A multirotor's body is two flat plates with four tubular booms between them. Each boom is held by two of these parts, centred 38 mm apart. Take the boom's axis as datum.

- Boom: 32 mm outside.
- Plates: inner faces 20 mm above and 20 mm below the axis.
- Plate holes: M3 bolts pass 20 mm to each side of the axis. At the inner position a third M3 bolt passes through the axis and through a 3.1 mm hole in the boom.

Two rotors at the boom's end push up with 70 N each, 632 mm beyond the outer position. That puts about 2.5 kN on the outer part and 2.3 kN on the inner one. If one rotor stops, the boom also twists with 24 N·m. The boom must not rattle, and must come out for repair. We need 1,600 a year, one design for both positions.

The part has to fill the 40 mm between the plates and grip stock tube without play. I mill it from 6061-T6 bar as a block 48 × 40 × 12 mm.

The bore is 32.2 mm, so the tube slides in. A 2 mm slit opens one side at the axis's height. The bolt on that side crosses the slit and draws the bore shut, so the plate bolts do the clamping and no extra screw is needed.

At 12 mm long, the outer clamp presses on the boom with 2,500 N / (32 × 12 mm) = 6.5 MPa. The 48 mm width leaves 2.2 mm between bore and bolt hole, and 2.3 mm outside it.

Friction alone should not have to hold 24 N·m of twist, so a 3.1 mm hole runs through the middle for the third bolt. At 32 mm across the boom that bolt carries about 750 N at each wall. Every clamp gets the hole, which keeps it to one part number.

The model, in CadQuery:

```python
"""Boom clamp. A slit ring that one of its two bolts draws shut; a third may pin the boom. z runs along the boom, and y up."""

import cadquery as cq

CLEAR = {2.5: 2.9, 3: 3.4, 4: 4.5, 5: 5.5}
LEAD_IN = 0.4
BOOM_D = 32
TUBE_PLAY = 0.2
CLAMP_H, CLAMP_LEN, CLAMP_W, SLIT = 20, 12, 48, 2
CLAMP_BOLT = 20
CROSS_PIN = 3.1

bore = BOOM_D + TUBE_PLAY

slit = cq.Workplane("XY").box(CLAMP_W, SLIT, 2 * CLAMP_LEN, centered=(False, True, True))
bolts = (
    cq.Workplane("XZ")
    .pushPoints([(s * CLAMP_BOLT, 0) for s in (1, -1)])
    .circle(CLEAR[3] / 2)
    .extrude(CLAMP_H, both=True)
)
pin = cq.Workplane("XZ").circle(CROSS_PIN / 2).extrude(CLAMP_H, both=True)

clamp = (
    cq.Workplane("XY")
    .box(CLAMP_W, 2 * CLAMP_H, CLAMP_LEN)
    .edges("|Z")
    .fillet(1)
    .faces(">Z")
    .workplane(origin=(0, 0, 0))
    .cskHole(bore, bore + 2 * LEAD_IN, 90)
    .cut(slit)
    .cut(bolts)
    .cut(pin)
)

result = clamp
```
